Inside a toy's skull, a spring must press on each of two horns so that they click into set angles, without turning itself. From the toy's middle, along a 2.5 mm pin, the spring (4.4 mm across, 18 N) ends at 5 mm, a bore in the skull runs from 5.6 to 9.3 mm, and the horn's 6.2 mm hub begins at 10.1 mm; the bore is about 6.55 mm across, opens outward by 0.7° a side, and has a key slot 1.55 mm wide that reaches 4.1 mm from the axis. The hub's notches run across its face, seat a ridge 0.45 mm high with 35° flanks and should let go at about 0.07 N m, and the part must be able to back off 0.9 mm; 200,000 are made a year.

The part is a slider, a spring seat and a click tooth at once, and it rubs on both the skull and the horn. Acetal does that dry. Injection moulding with a straight pull along the pin forms everything.

The body is 6.36 mm across at its back and widens at the bore's own angle. A key 1.4 mm wide stops it from turning with the horn. It is 6.1 mm long, so even when it backs off 0.9 mm it still guides over almost the whole 3.7 mm bore.

At the back, a cup 4.6 mm across and 1 mm deep centres the spring. A 2.8 mm hole with a chamfered mouth lets the pin pass freely.

On the front, a ridge 0.45 mm high runs across the face. It is cut away round the pin, so it pushes on the outer part of the hub, where the same spring gives more torque. Equal 35° flanks let the horn move both up and down.

CAD program (OpenSCAD, mm):

```openscad
// Click sleeve. Along x from the spring's seat.

$fn = 96;
eps = 0.01;

BORE_DRAFT = 0.7;
LEAD_IN = 0.3;  // at the mouths of bores and the ends of journals
RAMP = 35;
KEY = [1.4, 0.8];
SPRING_D = 4.4;
SPRING_FITTED = 10;
FRILL_PIN_D = 2.5;
PIN_PLAY = 0.3;
SLEEVE_D = 6.4;
SLEEVE_CUP = 1;
RIDGE_HIGH = 0.45;
RIDGE_TIP = 0.4;
HORN_X = 13.1;
HORN_HUB_HALF = 3;

SLEEVE_X = SPRING_FITTED / 2;

face = HORN_X - HORN_HUB_HALF - SLEEVE_X;
r = (SLEEVE_D - 0.4) / 2;
journal_r = (SLEEVE_D - 0.04) / 2;
start = LEAD_IN - SLEEVE_CUP;
lean = (face - start) * tan(BORE_DRAFT);
bore_d = FRILL_PIN_D + PIN_PLAY;

// A cylinder along x, d across at its start; it narrows by draft.
module rod(d, start, end, draft = 0) {
    length = end - start;
    translate([start, 0, 0])
        rotate([0, 90, 0])
            cylinder(h = length, r1 = d / 2, r2 = d / 2 - length * tan(draft));
}

// The chamfer at the mouth of a bore along x.
module lead_in(d, mouth) {
    rod(d + 2 * LEAD_IN + 0.2, mouth - 0.1, mouth + LEAD_IN + 0.1, 45);
}

// A detent's tooth, which points along x and runs along y.
module wedge(tip_x, tip_wide, high, long) {
    tip = tip_wide / 2;
    root = tip + high / tan(RAMP);
    rotate([90, 0, 0])
        linear_extrude(height = long, center = true)
            polygon([
                [tip_x - high - eps, -root],
                [tip_x - high, -root],
                [tip_x, -tip],
                [tip_x, tip],
                [tip_x - high, root],
                [tip_x - high - eps, root]
            ]);
}

module journal() {
    rotate([0, 90, 0])
        rotate_extrude()
            polygon([
                [0, -SLEEVE_CUP],
                [journal_r - LEAD_IN * tan(30), -SLEEVE_CUP],
                [journal_r, start],
                [journal_r + lean, face],
                [0, face]
            ]);
}

// The key widens and rises with the journal's draft.
module key() {
    wide = KEY[0] / 2;
    high = journal_r + KEY[1];
    translate([start, 0, 0])
        rotate([90, 0, 90])
            linear_extrude(height = face - start,
                           scale = [(high + lean) / high, (wide + lean) / wide])
                translate([0, -wide])
                    square([high, 2 * wide]);
}

module ridge() {
    difference() {
        wedge(face + RIDGE_HIGH, RIDGE_TIP, RIDGE_HIGH, 2 * r);
        rod(FRILL_PIN_D + 1.1, face - 2 * eps, face + 1);
    }
}

difference() {
    union() {
        journal();
        key();
        ridge();
    }
    rod(SPRING_D + 0.2, -SLEEVE_CUP - eps, 0);
    rod(bore_d, 0, face + 1, -0.5);
    lead_in(bore_d, 0);
}
```
